Six pivots of a robot hand each turn on a 2.5 mm steel pin, and each needs a pair of plain bearings, one pressed in from either side. That makes 600 bearings a year. The seats are reamed 4.0 mm in aluminium, with a 0.3 mm lead-in at the mouth. The thinnest wall that holds one is 2.9 mm, with a moving part behind it. Between the aluminium hub and the cheek beside it there is 0.5 mm on each side, and the bearing must also take the side thrust there. A finger's knuckle loads its pair with up to 490 N in short squeezes, while swinging slowly through 85°. The joints are open, greased and used in a dry room.

Slow swinging under high pressure suits greased phosphor bronze, and a round part this small is turned complete from bar. The bore is 2.53 mm, for 0.03 mm of play on the pin. The body is 4.03 mm, for a firm press in the 4.0 mm seat. That press closes the bore by about 0.01 mm, a third of the play, so the bush is pressed in over a mandrel and then reamed to 2.53 mm in place.

The length comes from the thinnest wall. With 2.85 mm in the seat, the bush stops just short of the moving part behind the 2.9 mm wall. A flange 0.45 mm thick brings it to 3.3 mm overall and leaves 0.05 mm to the cheek, so bronze takes the side thrust. The flange is 5.4 mm across, which covers the seat's lead-in and still leaves a ring to stop on.

Each bush carries half the load: 245 / (2.5 × 3.3) = 30 MPa, which bronze bears at this speed. The outer edges are chamfered 0.25 mm, which helps the bush into its seat.

The part in CadQuery (millimetres):

```python
"""Bush."""

import cadquery as cq

PIVOT_D = 2.5
PLAY = 0.03
PIVOT_RUN_D = PIVOT_D + PLAY
BUSH_D, BUSH_L, BUSH_PRESS, BUSH_RIM, BUSH_PROUD = 4, 3.3, 0.03, 0.7, 0.45  # a bush is pressed home on its flange, which takes the side thrust
BUSH_LEAD_IN, BUSH_FLANGE = 0.25, (BUSH_D + 2 * BUSH_RIM, BUSH_PROUD)
BUSH_STEPS = [BUSH_FLANGE, (BUSH_D + BUSH_PRESS, BUSH_L)]
steps = BUSH_STEPS
bore = PIVOT_RUN_D

bush = cq.Workplane("XY")
for d, length in steps:
    bush = bush.union(cq.Workplane("XY").circle(d / 2).extrude(length))

result = (
    bush.faces("<Z or >Z")
    .edges()
    .chamfer(BUSH_LEAD_IN)
    .faces(">Z")
    .workplane(origin=(0, 0, 0))
    .hole(bore)
)
```
